- Links a laser pickup to the lead screw that moves it, without backlash, and lets go in a hard knock.
- Datum: objective's axis, x along the travel, chassis face z = 0. Sizes in mm.
- Pickup: seat at z 0.2, 2.2 tapping screw at (-6.1, 21.3), side faces of its lugs at y 29.2, end face at x -14.3.
- Lead screw: 3 in diameter, axis at y 38, z -5.5; lead 3, groove 0.45 deep with 25 degree flanks. It turns both ways and drags on whatever touches it.
- Tilt: the pickup's guide rods are tilted once, in assembly, which moves the part up or down by as much as 0.8 mm at the screw.
- Coil spring: 2.2 outside, 1 N at a length of 4.9.
- End stops: the part meets fixed faces at x -16.4 inward and x -1.2 outward, with up to 7.5 N.
- A fixed web lies above the screw from y 38 outward.
- Greased, indoors; 500,000 a year.

The teeth must give radially but not along the screw. I mould the whole link in acetal, which slides well on a greased screw and bends without a separate hinge.

Two teeth, 3 mm apart, stand on an arm. They enter the groove by 0.32 mm of its 0.45 mm, so they seat on the flanks and not on the bottom. The coil spring sits on pegs behind the arm, level with the teeth.

The arm hangs on two leaves, 0.8 mm thick, straight above the teeth. The screw's drag then runs along the leaves and can't pull the arm in. Their feet slope back to clear the screw by 0.8 mm, and still by 0.2 mm at the lowest tilt setting.

Cheeks stand 0.3 mm from the arm's ends and catch it in a knock. One cheek is the outer stop; the end of an apron that bears on the pickup's lugs is the inner one.

The mould needs one slide for the teeth and one for the room behind the leaves.

The part in CadQuery (millimetres):

```python
"""Rack."""

from math import pi, radians, tan
import cadquery as cq

DRAFT = 0.6
MAIN_Y = 25.2
FEED_Y = 38
FEED_Z = -5.5
SCREW_D, LEAD, GROOVE_DEPTH, GROOVE_ROOT, FLANK = 3, 3, 0.45, 0.6, 25
HOUSING_LEFT = -14.3
LUG_W = 8
RACK_SCREW, RACK_SEAT, RACK_T, RACK_ENDS, RACK_EDGE = (-6.1, 21.3), 0.2, 2, (-16.4, 14), 30.2
ARM_XS, ARM_Y, ARM_ZS, TOOTH_X, TOOTH_DEPTH, COIL_X = (-10.8, -2.6), 35, (-7.3, -3.1), -9.6, 0.32, -9.1
LINK_XS, LINK_TOP = (-5.9, -3.2), 1.8
HINGE_XS, HINGE_Y, HINGE_Z, HINGE_W, HINGE_T = (-8.4, -5.4), 36.5, 0.8, 0.9, 0.8
CHEEK_GAP, CHEEK_T, APRON_Z = 0.3, 1.1, -2.7
CHEEK_XS = (ARM_XS[0] - CHEEK_GAP - CHEEK_T, ARM_XS[1] + CHEEK_GAP + CHEEK_T)


def outline(*corners):
    """A sketch through the corners, rounded where they have a radius."""
    sketch = cq.Sketch().polygon([c[:2] for c in corners + corners[:1]])
    for x, y, radius in (c for c in corners if len(c) == 3):
        sketch = sketch.reset().vertices(cq.NearestToPointSelector((x, y, 0))).fillet(radius)
    return sketch.reset()


def block(x0, x1, y0, y1, z0, z1):
    return cq.Workplane(origin=(x0, y0, z0)).box(x1 - x0, y1 - y0, z1 - z0, centered=False)


def drafted(x0, x1, y0, y1, top, height):
    """A block that hangs down from its top and narrows by the draft."""
    return (
        cq.Workplane(origin=((x0 + x1) / 2, (y0 + y1) / 2, top))
        .rect(x1 - x0, y1 - y0)
        .extrude(-height, taper=DRAFT)
    )


def groove_half(depth):
    """Half the width of the lead screw's groove, so far below its surface."""
    return GROOVE_ROOT / 2 + (GROOVE_DEPTH - depth) * tan(radians(FLANK))


(left, right), back = RACK_ENDS, RACK_EDGE
plan = outline((left, 26.3), (left, back), (right, back), (right, 22.7, 0.3), (12.4, 22.7, 0.6), (11.8, 20.7, 0.5), (8.8, 20.7, 0.5), (7.1, 22.7, 0.5),
               (-1.2, 22.7, 0.5), (-4.5, 19.6), (-8, 20.7), (-12.4, 20.7, 0.4), (-12.4, 26.3))

(a, b), (low, high), face, root = ARM_XS, ARM_ZS, FEED_Y - SCREW_D / 2 - 0.2, FEED_Y - SCREW_D / 2 + TOOTH_DEPTH
seat = cq.Workplane(origin=(0, 0, RACK_SEAT))
rack = seat.placeSketch(plan).extrude(RACK_T)
rack = rack.union(cq.Workplane(origin=(*RACK_SCREW, RACK_SEAT)).circle(2.5).extrude(RACK_T))

top = RACK_SEAT + RACK_T
for x0, x1 in ((-11, -7), (-5.6, 1.3), (2.8, 10.1), (11.6, 13)):
    for y0, y1 in ((27.3, 28.9), (24, 26.1)):
        rack = rack.cut(block(x0, x1, y0, y1, top - RACK_T / 2, top))
for corners in (
    [(-11, 24), (-11, 21.8), (-10, 21.8), (-9, 24)],
    [(7.6, 24), (9.3, 21.9), (10.1, 21.9), (10.1, 24)],
):
    rack = rack.cut(cq.Workplane(origin=(0, 0, top)).polyline(corners).close().extrude(-RACK_T / 2))
rack = rack.cut(cq.Workplane(origin=(*RACK_SCREW, 0)).circle(1.2).extrude(5, both=True))

# The apron and the tab bear on the housing's lugs; the apron's inner end stops the travel
rack = rack.union(block(*RACK_ENDS, MAIN_Y + LUG_W / 2, RACK_EDGE, APRON_Z, RACK_SEAT))
rack = rack.union(block(-16, HOUSING_LEFT, 23.4, RACK_EDGE, -2.2, RACK_SEAT))

# Cheeks catch the arm in a knock; the outer one stops the travel
rack = rack.union(drafted(*CHEEK_XS, MAIN_Y + LUG_W / 2, RACK_EDGE, APRON_Z, APRON_Z - low))
for x in (CHEEK_XS[0], CHEEK_XS[1] - CHEEK_T):
    rack = rack.union(drafted(x, x + CHEEK_T, RACK_EDGE - 0.5, ARM_Y + 1, high, 3.4))

# The stiff link carries two hinge leaves straight above the teeth, so that the arm gives only radially and the screw's drag can't draw it in
rack = rack.union(block(*LINK_XS, RACK_EDGE, ARM_Y, RACK_SEAT, LINK_TOP))
rack = rack.union(block(HINGE_XS[0], LINK_XS[1], ARM_Y, ARM_Y + 0.8, RACK_SEAT, LINK_TOP))
front = HINGE_Y + HINGE_T  # their feet slope back, clear of the screw at every tilt setting
leaf = outline((ARM_Y, LINK_TOP), (front, LINK_TOP, 0.5), (front, high), (ARM_Y + 0.5, high - 1.4), (ARM_Y + 0.5, high),
               (HINGE_Y, high, 0.2), (HINGE_Y, HINGE_Z, 0.2), (ARM_Y, HINGE_Z))
for x in HINGE_XS:
    rack = rack.union(cq.Workplane("YZ", origin=(x, 0, 0)).placeSketch(leaf).extrude(HINGE_W))

# Tooth arm; the spring stands in line with the teeth and seats them on their flanks
rack = rack.union(drafted(a, b, ARM_Y, face, high, high - low))
slant = cq.Vector(LEAD / (2 * pi * (SCREW_D / 2 - 0.2)), 0, -1)
wide, narrow = groove_half(-0.35) - 0.01, groove_half(TOOTH_DEPTH) - 0.01
for x in (TOOTH_X, TOOTH_X + LEAD):
    tooth = (
        cq.Workplane(origin=(cq.Vector(x, 0, FEED_Z) - slant).toTuple())
        .polyline([(-wide, face - 0.15), (wide, face - 0.15), (narrow, root), (-narrow, root)])
        .close()
        .val()
    )
    rack = rack.union(cq.Workplane(obj=cq.Solid.extrudeLinear(tooth, [], slant * 2)))
for y, way in ((RACK_EDGE - 0.1, 1), (ARM_Y + 0.1, -1)):
    coil_seat = cq.Solid.makeCone(0.8, 0.5, 0.8, cq.Vector(COIL_X, y, FEED_Z), cq.Vector(0, way, 0))
    rack = rack.union(cq.Workplane(obj=coil_seat))

result = rack
```
